Design the fixed axle of a track's front idler wheel. It sits between the two arms of a welded fork, whose inside faces are 84 mm apart; each arm has a countersunk 11 mm hole on the axle's line. The wheel runs on two 6004 bearings (20 mm bore, 12 wide) with their inner faces 38.6 mm apart, centred in the fork. Outside each bearing comes a hardened seal sleeve, 20 mm bore and 10.5 long, which must also keep the bearing in place. Track tension and stones load the wheel with up to 7 kN, square to the axle. It works in mud, and ten are made a year.

A welded fork is never exactly 84 mm wide, so the axle is 83.6 long: it drops in, and its screws draw the arms up. Each end is tapped M10, 20 deep, for a countersunk screw through the arm.

The axle is turned from C45. A 24 mm collar, 38.6 long, sets the bearings' distance. The 20.01 mm seats beyond it take bearing and sleeve with a light press. The sleeve ends flush with the axle, so the fork arm holds sleeve and bearing against the collar, and no circlip groove weakens the shaft.

Half of 7 kN acts at each bearing's middle, 16.5 mm from the axle's end: 3,500 x 16.5 = 57,750 N mm. With the thread's 10 mm hole inside it, the 20 mm seat has 736 mm³, which makes 78 MPa. That is comfortable for C45.

The model, in FreeCAD:

```python
"""Idler axle."""

import FreeCAD as App
import Part
from FreeCAD import Vector

AXLE_D = 20
AXLE_COLLAR_D = 24
WHEEL_BEARING_W = 12
BEAM_GAP = 104
BEAM_T = 8
FORK_PLAY = 2
SEAL_SLEEVE_L = 10.5
AXLE_PLAY = 0.4
PITCH = {2: 0.4, 3: 0.5, 4: 0.7, 5: 0.8, 6: 1, 8: 1.25, 10: 1.5, 12: 1.75, 16: 2}
Z = Vector(0, 0, 1)
SIDES = (1, -1)

YOKE_W = BEAM_GAP - 2 * BEAM_T - 2 * FORK_PLAY


def bearing_floor(span):
    """Along an axle that goes between two plates so far apart: collar, bearing, and the seal's sleeve, which ends flush with the axle and so keeps the bearing in."""
    return (span - AXLE_PLAY) / 2 - SEAL_SLEEVE_L - WHEEL_BEARING_W


def axle_threads(span, m):
    """Blind tapped holes, one in each end of the axle."""
    depth = 2 * m - 2 * (m > 10)
    pitch = PITCH[m]
    holes = []
    for s in SIDES:
        mouth = Z * (s * (span - AXLE_PLAY) / 2)
        holes.append(Part.makeCylinder(m / 2, depth, mouth, Z * -s))
        holes.append(Part.makeCylinder((m - pitch) / 2, depth + 2 * pitch, mouth, Z * -s))
    return holes


span = YOKE_W

half, shoulder, seat = (span - AXLE_PLAY) / 2, bearing_floor(span), AXLE_D / 2 + 0.005

shaft = Part.makeCylinder(seat, 2 * half, Vector(0, 0, -half))
rims = [e for e in shaft.Edges if isinstance(e.Curve, Part.Circle)]
shaft = shaft.makeChamfer(0.6, rims)

collar = Part.makeCylinder(AXLE_COLLAR_D / 2, 2 * shoulder, Vector(0, 0, -shoulder))
shaft = shaft.fuse(collar).removeSplitter()

for hole in axle_threads(span, 10):
    shaft = shaft.cut(hole)

result = shaft
Part.show(result)
```
